A small camera looks sideways at the plant row from a picking robot, and a slim upright must carry it between a post and a ball head. The post has a bore of 10.1 mm, 30 mm deep, for bonding; the ball head's foot stands 65 mm above the post's top and has an M6 stud 9 mm long. Camera and head weigh 155 g, with their centre of mass 47 mm above that foot, and the robot's jolts reach 5 g. Twenty a year.

The bore and the height settle nearly everything: a 10 mm round rod, 30 + 65 = 95 mm long. Bright bar already has that diameter, so the rod is only sawn off and tapped at one end.

Aluminium 6061-T6 is strong enough. At 5 g the camera pulls sideways with 0.155 × 9.81 × 5 = 7.6 N, 112 mm above the post's mouth. That is 850 N mm on a section of 98 mm³, or 9 MPa.

The M6 thread is 12 mm deep, so the 9 mm stud seats on its shoulder before it reaches the bottom. It leaves 2 mm of wall round the thread. The other end stays plain for the adhesive, with 0.05 mm of gap all round. The bar needs no coating.

The part in CadQuery (millimetres):

```python
"""Stand rod, upright. Its plain lower end is z = 0, at the bottom of the post's bore; the post's top is z = 30."""

import math
import cadquery as cq

PITCH = {3: 0.5, 4: 0.7, 5: 0.8, 6: 1.0, 8: 1.25, 10: 1.5, 12: 1.75, 16: 1.5}
STAND_ROD_D = 10
STAND_ROD_L = 95


def tapped(size, start, depth):
    """Blind thread down from the start, drilled three pitches deeper."""
    core, drilled = (size - PITCH[size]) / 2, depth + 3 * PITCH[size]
    tip = drilled + core * math.tan(math.radians(31))
    return (
        cq.Workplane("XZ", origin=start)
        .polyline([(0, 0), (size / 2, 0), (size / 2, -depth), (core, -depth), (core, -drilled), (0, -tip)])
        .close()
        .revolve(360, (0, 0, 0), (0, 1, 0))
    )


rod = cq.Workplane("XY").circle(STAND_ROD_D / 2).extrude(STAND_ROD_L)
rod = rod.cut(tapped(6, (0, 0, STAND_ROD_L), 12))

result = rod
```
